- Front-left leg of an outdoor potting table; the same piece serves diagonally opposite. 4,000 a year.
- Datum: the glide's axis at the foot end, z up, x along the table, y across it, both inward.
- Top end at z = 724, under a guide strip.
- End apron meets the face y = 25: tenon 42 high x 8 x 25 long, at x = 0, z = 674. Lower end rail, same face: tenon 30 x 8 x 25, at z = 140.
- Long apron meets the face x = 30: M6 bolts at y = 0, z = 642 and 706; 8 mm dowel, 15 mm proud, at z = 674.
- Shelf rail, same face: bolt at y = 12.5, z = 140; dowel at z = 152.
- Bolts are 90 long; their 10 mm nuts sit 25 mm beyond the face.
- A glide under the foot has a 3.5 mm screw entering 18 mm.
- Room: x down to -52, y down to -35.
- Loads: 300 N down, 25 N sideways at the floor.

The joints size this leg, since the loads are small. I use oiled acacia, moulded to 60 x 50 mm with 1.5 mm eased edges, then routed and drilled in a jig.

The 60 mm follows from the bolts: 90 - 60 leaves 30 mm beyond the face, enough to pass right through a 10 mm nut centred at 25 mm. The bolt holes are 7 mm, drilled through.

The mortises are 8.2 mm wide and 26 mm deep, with round ends from the cutter, and leave 24 mm of wood behind them. The dowel holes enter from the other inner face and stop at 16 mm, 9.9 mm short of the mortises. They are 8.4 mm across, so the dowels slip in dry.

The upper bolt holes pass 4 mm above and below the apron's mortise. The lower bolt is meant to cross the end rail's tenon, so it pins that joint. A 2.5 mm pilot, 19 mm deep, takes the glide's screw.

CAD program (FreeCAD, mm):

```python
"""Left leg."""

import FreeCAD as App
import Part
from FreeCAD import Vector

HEIGHT = 760
EASE = 1.5  # radius on the edges of the wood
FIT, ROOM = 0.2, 1  # mortise over tenon; room under the end of a tenon, dowel or screw
APRON_TENON = (42, 8, 25)
END_RAIL_TENON = (30, 8, 25)
BOLT_HOLE = 7
DOWEL_L = 30
SLIP_HOLE = 8.4
DOWEL_BORE = DOWEL_L / 2 + ROOM
PILOT = 2.5
SHORT_SCREW = 25
FOOT_H = 10
FOOT_RECESS = 3  # to its screw's head
FOOT_PILOT_DEPTH = FOOT_RECESS + SHORT_SCREW - FOOT_H + ROOM
SLAT_T = 15
TOP_T = 25
UNDER = HEIGHT - TOP_T
FRAME_D = 500
LEG_W = 60
LEG_D = 50
APRON_H = 100
FRAME_H = UNDER - 1  # the top rides on its guide rails, clear of the frame
LEG_H = FRAME_H - FOOT_H
LEG_Y = (FRAME_D - LEG_D) / 2
APRON_Z = FRAME_H - APRON_H / 2
APRON_BOLT_ZS = (-32, 32)
SHELF_Z, SLAT_W, SLAT_GAP, RAIL_H = 185, 88, 2.5, 30
SLAT_YS = [i * (SLAT_W + SLAT_GAP) for i in range(-2, 3)]
SHELF_D, SHELF_UNDER = 2 * SLAT_YS[-1] + SLAT_W, SHELF_Z - SLAT_T
RAIL_T = 25
END_RAIL_H = 40
RAIL_Y, RAIL_Z, END_RAIL_Z = (SHELF_D - RAIL_T) / 2, SHELF_UNDER - RAIL_H / 2, SHELF_UNDER - END_RAIL_H / 2
RAIL_DOWEL_Z = 7
LEG_MORTISES = [(APRON_Z - FOOT_H, APRON_TENON), (END_RAIL_Z - FOOT_H, END_RAIL_TENON)]
LEG_BOLTS = [(0, APRON_Z + z - FOOT_H) for z in APRON_BOLT_ZS] + [(LEG_Y - RAIL_Y, END_RAIL_Z - FOOT_H)]
LEG_DOWELS = [(0, APRON_Z - FOOT_H), (LEG_Y - RAIL_Y, RAIL_Z + RAIL_DOWEL_Z - FOOT_H)]


def mortise_for(tenon):
    """Length, width and depth; the round ends wedge the tenon's corners."""
    return tenon[0] + tenon[1] - 1, tenon[1] + FIT, tenon[2] + ROOM


hand = 1

post = Part.makeBox(LEG_W, LEG_D, LEG_H, Vector(-LEG_W / 2, -LEG_D / 2, 0))
post = post.makeFillet(EASE, [e for e in post.Edges if e.BoundBox.ZLength > LEG_H / 2])

for z, tenon in LEG_MORTISES:
    length, width, depth = mortise_for(tenon)
    r, y = width / 2, LEG_D / 2
    top, bottom = z + length / 2 - r, z - length / 2 + r
    outline = Part.Wire([
        Part.LineSegment(Vector(r, y, bottom), Vector(r, y, top)).toShape(),
        Part.Arc(Vector(r, y, top), Vector(0, y, top + r), Vector(-r, y, top)).toShape(),
        Part.LineSegment(Vector(-r, y, top), Vector(-r, y, bottom)).toShape(),
        Part.Arc(Vector(-r, y, bottom), Vector(0, y, bottom - r), Vector(r, y, bottom)).toShape(),
    ])
    post = post.cut(Part.Face(outline).extrude(Vector(0, -depth, 0)))

side, inward = hand * LEG_W / 2, Vector(-hand, 0, 0)
for y, z in LEG_BOLTS:
    post = post.cut(Part.makeCylinder(BOLT_HOLE / 2, LEG_W, Vector(side, y, z), inward))
for y, z in LEG_DOWELS:
    post = post.cut(Part.makeCylinder(SLIP_HOLE / 2, DOWEL_BORE, Vector(side, y, z), inward))
post = post.cut(Part.makeCylinder(PILOT / 2, FOOT_PILOT_DEPTH))

result = post
Part.show(result)
```
